- Job: one of two pieces that together wall in the lift's belts under a transport robot, against dirt and loose leads.
- Datum: robot's middle, x forward, heights from the floor.
- Inside the wall: pulleys of 60 mm at (±366, ±200) and (72, 0); belts running from the middle pulley to each end pair, their backs 29.7 mm from the pulley axes, at heights 40 to 90; tension rollers of 60 mm near (±316, 0).
- Outside it: wheel motors sweeping a radius of 176 mm about (0, ±270); castors sweeping 88 mm about (482, −126), (482, 308), (−482, 126) and (−482, −308). The two at x = 482 hang on rockers, which bring them up to 9 mm nearer the wall; the motors' 176 mm already allows for their rocking.
- It stands on a floor sheet at height 30. The base plate's underside is at 100, and the floor sheet hangs from it on its own posts.
- No load but knocks and grit.
- 240 a year.

The wall has to pass between belts and swinging parts, so it follows the belts: wide at both ends and drawn in to a waist at x = 69 mm. That leaves about 3 mm to the pulleys and belts inside, and about 4.6 mm to the motors' sweep outside.

At the ends it steps in from x = 401 to 360 mm, which clears the castors by 12 mm at rest, and by about 4 mm when a rocker lets its castor down as far as it goes. Only one castor at each end needs the step, but with it on both sides the outline is symmetrical about the x axis. The second half is then the same piece turned over, and one blank serves both.

It is 1.9 mm DC01 sheet, laser cut as a plain strip and bent nine times, the two square corners last. Bends of 1.9 mm inner radius or more suit this soft steel. The height of 64 mm covers both belts and stops 6 mm short of the base plate, so the posts alone set the guard's height.

The model, in FreeCAD:

```python
"""Belt fence. Half of the guard's wall; the other half is the same piece turned over.
x and y are the robot's; z = 0 is the top of the floor sheet, 30 above the floor."""

import math

import FreeCAD as App
import Part
from FreeCAD import Vector

SHEET = 1.9
LENGTH = 1202
WIDTH = 835
SEAM = 0.5
FENCE_X = 401
FENCE_Y = 235
FENCE_ENDS = (-358, 355)
FENCE_WAIST = (69, 40)
FENCE_H = 64
FENCE_BAY = (360, 102, 190)  # drawn in to this x, between these two y, for the castors


def rounded_face(points, radius):
    """A flat face with every corner rounded to the same radius."""
    corners = [Vector(x, y, 0) for x, y in points]
    arcs = []
    for i, corner in enumerate(corners):
        to_last = (corners[i - 1] - corner).normalize()
        to_next = (corners[(i + 1) % len(corners)] - corner).normalize()
        half = to_last.getAngle(to_next) / 2
        reach = radius / math.tan(half)
        middle = (to_last + to_next).normalize() * (radius / math.sin(half) - radius)
        arcs.append((corner + to_last * reach, corner + middle, corner + to_next * reach))
    edges = []
    for i, arc in enumerate(arcs):
        edges.append(Part.Arc(*arc).toShape())
        edges.append(Part.LineSegment(arc[2], arcs[(i + 1) % len(arcs)][0]).toShape())
    return Part.Face(Part.Wire(edges))


def fence_outline():
    """Follows the two belts, and keeps clear of the swinging wheel motors and castors."""
    end = [(FENCE_X, -FENCE_Y), (FENCE_X, -FENCE_BAY[2]), (FENCE_BAY[0], -FENCE_BAY[1])]
    near = [*[(-x, y) for x, y in end[::-1]], (FENCE_ENDS[0], -FENCE_Y), (FENCE_WAIST[0], -FENCE_WAIST[1]), (FENCE_ENDS[1], -FENCE_Y), *end]
    return rounded_face([*near, *[(x, -y) for x, y in near[::-1]]], 2 * SHEET)


outline = fence_outline()
outer = outline.extrude(Vector(0, 0, FENCE_H))
inner = outline.makeOffset2D(-SHEET).extrude(Vector(0, 0, FENCE_H))
half = Part.makeBox(LENGTH, WIDTH, FENCE_H, Vector(-LENGTH / 2, -SEAM / 2 - WIDTH, 0))
fence = outer.cut(inner).common(half)

result = fence
Part.show(result)
```
